At the closed upper end of a toy's cell bay, the minus pole of an AA cell has to be joined to a wire above the roof.

- Datum: the cell's axis at the roof's underside. The roof is 1.2 mm thick; the bay is 14.9 mm across there and over 50 mm deep, open only at the bottom.
- Two slots pass through the roof, centred 4.4 mm either side of the axis. Each is 1 mm long; one is 3.4 mm wide, the other 2.6 mm. At the roof's underside they are flared by 0.6 mm a side, narrowing to these sizes at half the roof's thickness; this leads the legs in and makes room for their bends.
- A coil spring, 5.5 mm across, is soldered on centrally and presses up with 4.7 N.
- The wire, 0.8 mm over its insulation, is soldered on above the roof, where 6.5 mm of height is free. Heat must not soften the plastic roof.
- Current: 0.45 A running, 1 A at starts.
- It must not go in the wrong way round. 100,000 a year.

Nothing can reach the contact from the side of so deep a bay, so it is pushed up from below and fixed from above. It is stamped and bent from 0.3 mm DC01 steel strip, which folds without cracking, and nickel plated so that it takes solder and doesn't rust.

A plate of 6.4 x 6.4 mm lies against the roof and carries the whole spring. Two legs rise through the slots. They are 3.2 and 2.4 mm wide, so the wide one passes only through the wide slot.

The narrow leg is folded flat over the roof. The wide one is longer and folded by only 35 degrees, so it locks the contact and also serves as the solder tag. Its end stands about 4.8 mm above the roof, away from the plastic while the iron is on it. A 1 mm hole near the end holds the bared wire for soldering.

The part in build123d (millimetres):

```python
"""Minus contact. Its longer leg is the solder tag, which stands clear of the roof.

The origin is on the cell's axis at the plate's lower face, 0.3 mm below the roof's underside; z points up.
It is drawn as fitted: the legs go through the roof straight and are folded afterwards.
"""

import math
from build123d import *

DRAFT = 0.6
TAPER = math.tan(math.radians(DRAFT))
CELL_PITCH = 14.8
STRIP_T = 0.3
STRIP_W = 6.4
STUD_HOLE = 1.5
MINUS_LEGS = [(4.4, 3.2, 1.75, 5.5, 35), (4.4, 2.4, 1.75, 2.4, 90)]
LEG_BEND = 0.6
TAG_HOLE = 1
TAG_HOLE_DOWN = 1.3
WAIST_W = 3.4
WAIST_L = 5.4
PLATE_CORNER = 0.8
CUT = Mode.SUBTRACT


def side(y):
    """The sketch plane (x, z) at y."""
    return Plane.XZ.offset(-y)


def cone(at, way, d, length, end=None):
    """A round boss or pin that starts at d and narrows by the draft, or runs to the diameter end."""
    end = d - 2 * TAPER * length if end is None else end
    plane = Plane(at, z_dir=way)
    return Solid.make_cylinder(d / 2, length, plane) if end == d else Solid.make_cone(d / 2, end / 2, length, plane)


BOTH_WAYS = [Rot(0, 0, 0), Rot(0, 0, 180)]


def leg(reach, width, knee, end, fold, hole=False):
    """A contact's leg: it is bent up at reach, goes through a slot of the roof, and is then folded outward at the height knee."""
    folded = Pos(reach, 0, knee) * Rot(0, fold, 0)
    with BuildPart() as strip:
        with BuildSketch(side(-width / 2)):
            with BuildLine():
                tip = (folded * Pos(0, 0, end)).position
                FilletPolyline((reach - 2, STRIP_T / 2), (reach, STRIP_T / 2), *[(reach, knee)] * bool(fold), (tip.X, tip.Z), radius=LEG_BEND + STRIP_T / 2)
            trace(line_width=STRIP_T)
        extrude(amount=width, dir=(0, 1, 0))
        if hole:
            add(folded * cone((-1, 0, end - TAG_HOLE_DOWN), (1, 0, 0), TAG_HOLE, 2, TAG_HOLE), mode=CUT)
    return strip.part


def roof_plan(bridge):
    """The +y half of the plate's outline, from +x to -x. With bridge it gives a longer, waisted plate that joins two cells, which isn't used here."""
    end, half = (CELL_PITCH * bridge + STRIP_W) / 2, STRIP_W / 2
    waist = [(WAIST_L / 2 + 2, half), (WAIST_L / 2, WAIST_W / 2)] * bridge
    return [(end, half), *waist, *[(-x, y) for x, y in waist[::-1]], (-end, half)]


folded = True
bridge = False
legs = MINUS_LEGS
folded = folded

half = roof_plan(bridge)
with BuildPart() as contact:
    with BuildSketch() as plan:
        Polygon(*half, *[(x, -y) for x, y in half[::-1]], align=None)
        fillet(plan.vertices(), PLATE_CORNER)
        if bridge:
            Circle(STUD_HOLE / 2, mode=CUT)  # only in the plate that joins two cells; this contact has no such hole
    extrude(amount=STRIP_T)
    for way, (*sizes, fold) in zip(BOTH_WAYS, legs):
        add(way * leg(*sizes, fold * folded, hole=fold < 90))

result = contact.part
```
